- Closes one wound stator slot, so that no wire can work out into the air gap and touch the rotor.
- Radii are from the motor's axis. Rotor surface: 30.65 mm. Stator bore: 31 mm. The slot's mouth is 2.2 mm wide and runs from the bore to 32.5 mm, where the slot opens out behind the tooth tips.
- The slot's sides are lined with film. Between the liner's legs it is 4.2 mm wide at 32.5 mm and 5.0 mm wide at 35.6 mm.
- The liner is 33 mm long and ends at the tooth tips, which are bare steel. A surface path of 3 mm is wanted between wire and tips.
- It is pushed in from one end, past wires already in place, and varnished there.
- Up to 350 V to the core, and up to 130 °C.
- 96,000 a year, 24 to a motor.

A flat strip would close the mouth but leave the wires a short way round its edges to the bare tooth tips. This wedge is therefore an arch with legs.

- **Legs:** they lie inside the liner's legs and reach 35.6 mm from the axis. From there to the end of the liner is 35.6 − 32.5 = 3.1 mm of surface path.
- **Half-round cap:** 2.4 mm outside radius. Its crown enters the 2.2 mm mouth by about 0.3 mm and stays 1.2 mm short of the stator bore. Wires can also lie in its hollow, so little slot room is lost.
- **0.35 mm polyester film:** it insulates and bears 130 °C. The arched section stiffens it for being pushed in endwise.
- **34 mm long:** it stands 3 mm past the 28 mm core at each end, so the surface path from a wire round the wedge's end to the tips is 3 + 0.35 = 3.35 mm. A wedge as short as the 33 mm liner would give 2.5 + 0.35 = 2.85 mm, 0.15 mm short of the 3 mm wanted.
- **Asked of the neighbours:** round the end of the liner's 0.25 mm film, the path from wire to core is only 2.5 + 0.25 = 2.75 mm. The liner's designer is asked to lengthen it to 34 mm too, which gives 3.25 mm. The designers of the windings and phase insulators are asked to let the wires fan out, and the insulators start, 3 mm past the core instead of 2.5 mm.

The blank is a plain rectangle, cut from film and bent along its length, so 96,000 a year need no mould.

The part in CadQuery (millimetres):

```python
"""Slot wedge. A half-round cap whose legs lap inside the liner's: at least 3 mm of creepage to the tooth tips, round the legs and round the ends"""

import math
import cadquery as cq

CORE_L = 28
SLOTS = 24
TOOTH_W = 3.8
SLOT_IN = 32.5
LINER_T, LINER_CUFF = 0.25, 3  # the wedge stands a cuff past the core at each end, for creepage; the liner's cuff is 2.5 until it is lengthened too
WEDGE_T, WEDGE_CENTRE, WEDGE_TIPS = 0.35, 34.6, SLOT_IN + 3.1


def wedge_room(inset):
    """Tip, shoulder and crown of the round-ended room between parallel teeth, on the x axis."""
    half = math.radians(180 / SLOTS)
    tooth = TOOTH_W + 2 * (LINER_T + inset)
    small = WEDGE_CENTRE * math.sin(half) - tooth / 2
    tip = (WEDGE_TIPS, (small + (WEDGE_TIPS - WEDGE_CENTRE) * math.sin(half)) / math.cos(half))
    shoulder = (WEDGE_CENTRE - small * math.sin(half), small * math.cos(half))
    crown = (WEDGE_CENTRE - small, 0)
    return tip, shoulder, crown


def across(point):
    return point[0], -point[1]


tip, shoulder, crown = wedge_room(0)
inner_tip, inner_shoulder, inner_crown = wedge_room(WEDGE_T)

wedge = (
    cq.Workplane("XY")
    .moveTo(*tip)
    .lineTo(*shoulder)
    .threePointArc(crown, across(shoulder))
    .lineTo(*across(tip))
    .lineTo(*across(inner_tip))
    .lineTo(*across(inner_shoulder))
    .threePointArc(inner_crown, inner_shoulder)
    .lineTo(*inner_tip)
    .close()
    .extrude(CORE_L + 2 * LINER_CUFF)
)

result = wedge
```
